- Holds two circuit boards in a wall charger, keeps mains apart from low voltage, and carries the charging cable's pull.
- Datum: x from the middle, y back from the housing's front, z up from its lower front edge, in mm.
- Housing: side slots 3 wide, centred on y = 16.25, between x = ±96 and ±102. Round ribs 8 across run its full height at (±30, 10.5).
- Floor: ribs at z = 0, at x = -83, -24 and 66; screws at (-24, 38) and (66, 38).
- Power board, 168 x 183 from z = 85, front face at y = 22.5. Screws (x, z): (62, 91), (-17.5, 115), (73.5, 190), (73.5, 256), (-78, 256); support without metal at (-80.5, 95).
- Control board, x -86 to -38, z 6 to 293, rear face at y = 11.1. Screws: (-81, 18), (-45, 72), (-81, 131), (-45, 221), (-81, 272). Plugs reach through at (-78, 62) and (-57, 286).
- Cable 16 across, upright at (-52.5, 30); its gland, 29 across flats, reaches up to z = 27. Its clamp screws on at z = 35, 13 to each side, seat at y = 32. Pull 200 N down.
- Tapping screws 2.9 across: 8 long in the boards, which are 1.6 thick; 13 in the clamp; 9.5 in the floor.
- Up to 75 °C; 20,000 a year.

A plate between the boards does two jobs at once: it supports both, and it stands as a barrier between mains and low voltage. I mould it in PC V0, 200 x 293 x 2.5 mm, so it runs in the 3 mm slots with some play.

Bosses 5 mm high behind and 3.9 mm in front set the boards' distances. The support at (-80.5, 95) is a post like the others, but solid, as it takes no screw. Where no control board covers the front, rows of 6 mm ribs stiffen the plate. They stop short of the housing's round ribs at x = ±30.

The boards' screws must not breach the barrier. They go 6.4 mm in, which is all that boss and plate measure together under the control board. In holes right through, its screws at (-81, 131) and (-45, 221) would end flush with the plate's rear face, 5 mm from the mains board, where reinforced insulation for 4 kV impulses takes 5.5 mm of air. So each hole is blind, 7.4 mm deep to spare the tip of an overlong screw, and a cap on the plate's far face closes it with 1 mm of solid PC. The caps stand 0.9 mm proud in front and 2 mm behind. That leaves 3 mm to the other board, enough for trimmed leads.

The cable's pull should not bend the plate. Two struts slope from the clamp's saddle to the floor ribs at x = -83 and -24. Each is about 3 mm thick, square to its slope, and 14.5 mm deep: about 112 N on 44 mm² is 2.5 MPa. The saddle's groove is round about an axis 2 mm inside the seat. Round all the way, its mouth would narrow from 16 to 15.5 mm and not draw from the mould, so its sides run straight from the axis to the seat, 16 mm apart.

Two feet reach back to the floor screws, where a driver can get at them from above. A notch at the lower edge clears the cable's gland.

The model, in CadQuery:

```python
"""Carrier.

x is the datum's x, y is the datum's z (up), and z points to the housing's front,
from 0 at the plate's rear face, which is the datum's y = 17.5.
"""

import math
import cadquery as cq

DRAFT = 1
PORTS = [(s * x, y, 90 - s * a) for x, y, a in ((30, 10.5, 180), (90.5, 27, 90), (57, 56.5, 38)) for s in (1, -1)]  # the housing's round ribs: x, y, way of the web that ties each to its wall
OUTLET = (-52.5, 30)
FEET, FOOT_L, REST_X, STRUT = (-24, 66), 20.5, -83, 3.4  # the carrier's feet reach out far enough for a driver
CARRIER_Y, CARRIER_T, CARRIER_W, CARRIER_H = 17.5, 2.5, 200, 293
CABLE_D = 16
CLAMP_X = 13
CLAMP_SEAT = 2
CORD_GRIP_Z = 35
POWER_Y = 22.5
POWER_Z = 85
POWER_W = 168
POWER_HOLES = [(-62, 6), (17.5, 30), (-73.5, 105), (-73.5, 171), (78, 171)]
POWER_REST = (80.5, 10)  # a solid post beside the output terminal, where a screw would be too near the mains
CONTROL_X = -62
CONTROL_Y = 11.1
CONTROL_Z = 6
CONTROL_HOLES = [(-19, 12), (17, 66), (-19, 125), (17, 215), (-19, 266)]
PILOT_SOCKET, RIBBON_SOCKET = (-16, 56), (5, 280)
SCREW_BORE, SCREW_SKIN = 7.4, 1  # the boards' screws go 6.4 deep; the skin keeps the barrier whole


def pegs(places, z, d, length, draft=DRAFT):
    """Round bosses or cored holes, d across where they start; a negative draft widens them, a negative length goes down."""
    end = d / 2 - abs(length) * math.tan(math.radians(draft))
    way = cq.Vector(0, 0, math.copysign(1, length))
    peg = cq.Solid.makeCone(d / 2, end, abs(length), cq.Vector(0, 0, 0), way)
    return cq.Workplane("XY", origin=(0, 0, z)).pushPoints(places).eachpoint(lambda at: peg.moved(at))


def power_places(places=POWER_HOLES):
    return [(-u, POWER_Z + v) for u, v in places]


def control_places(places=CONTROL_HOLES):
    return [(CONTROL_X + u, CONTROL_Z + v) for u, v in places]


def strut_outline(more, below=0):
    """Trapezium over the struts' centre lines, grown by more, its sloping sides carried on below y = 0."""
    top = CORD_GRIP_Z + more
    left, right = REST_X - more, FEET[0] + more
    top_left, top_right = OUTLET[0] - CLAMP_X - more, OUTLET[0] + CLAMP_X + more
    return [
        (left - below * (top_left - left) / top, -below),
        (right - below * (top_right - right) / top, -below),
        (top_right, top),
        (top_left, top),
    ]


low, high, cable = CARRIER_Y - POWER_Y, CARRIER_Y - CONTROL_Y, CARRIER_Y - OUTLET[1]
pilot, ribbon = control_places([PILOT_SOCKET, RIBBON_SOCKET])
posts, grip_bosses = power_places([*POWER_HOLES, POWER_REST]), [(OUTLET[0] + s * CLAMP_X, CORD_GRIP_Z) for s in (1, -1)]
seat = cable - CLAMP_SEAT

body = cq.Workplane("XY").center(0, CARRIER_H / 2).rect(CARRIER_W, CARRIER_H).extrude(CARRIER_T)
for at, size in (((OUTLET[0], 0), (26, 54)), (pilot, (20, 22)), (ribbon, (36, 18))):
    body = body.cut(cq.Workplane("XY").center(*at).rect(*size).extrude(CARRIER_T))
body = body.edges("|Z").fillet(3)

ribs = (
    cq.Workplane("XY", origin=(PORTS[0][0], CARRIER_H / 2, CARRIER_T))
    .rarray(2 * PORTS[0][0], 44, 2, 7)
    .slot2D(48, 1.5)
    .extrude(6, taper=DRAFT)
)
body = body.union(ribs)

# bears the terminals' edge of the power board
body = body.union(cq.Workplane("XY").center(0, POWER_Z + 1.5).slot2D(POWER_W, 1.5).extrude(low, taper=DRAFT))

# the cable clamp's saddle, on two struts that take a pull down to the floor
saddle = cq.Workplane("XY").polyline(strut_outline(STRUT / 2)).close().extrude(seat, taper=0.5)
opening = (
    cq.Workplane("XY", origin=(0, 0, seat))
    .polyline(strut_outline(-STRUT / 2, below=5))
    .close()
    .offset2D(-seat * math.tan(math.radians(0.5)), "intersection")
    .extrude(-seat, taper=0.5)
)
# round under the cable's axis, straight from there out through the seat, so that it draws from the mould
cord = (
    cq.Workplane("XZ", origin=(OUTLET[0], CORD_GRIP_Z - 10, cable))
    .moveTo(-CABLE_D / 2, -CABLE_D / 2)
    .lineTo(-CABLE_D / 2, 0)
    .threePointArc((0, CABLE_D / 2), (CABLE_D / 2, 0))
    .lineTo(CABLE_D / 2, -CABLE_D / 2)
    .close()
    .extrude(-20)
)
body = body.union(saddle.cut(opening).cut(cord))
body = body.union(pegs(grip_bosses, seat, 7, -seat, -DRAFT))
body = body.cut(pegs(grip_bosses, seat, 2.5, -seat, 0.5))

feet = (
    cq.Workplane("XY")
    .pushPoints([(x, CARRIER_T / 2) for x in FEET])
    .rect(12, CARRIER_T)
    .extrude(-FOOT_L - 4, taper=0.5)
)
foot_slots = (
    cq.Workplane("XZ")
    .pushPoints([(x, -FOOT_L - 4) for x in FEET])
    .slot2D(8 + 3.2, 3.2, 90)
    .extrude(-CARRIER_T)
)
body = body.union(feet).cut(foot_slots)

body = body.union(pegs(posts, low, 6, -low, -DRAFT))
body = body.union(pegs(control_places(), high, 6, CARRIER_T - high, -DRAFT))

# caps on the plate's far face close the screws' blind holes
body = body.union(pegs(power_places(), CARRIER_T, 6, low + SCREW_BORE + SCREW_SKIN - CARRIER_T))
body = body.union(pegs(control_places(), 0, 6, high - SCREW_BORE - SCREW_SKIN))
body = body.cut(pegs(power_places(), low, 2.5, SCREW_BORE, 0.5))

result = body.cut(pegs(control_places(), high, 2.5, -SCREW_BORE, 0.5))
```
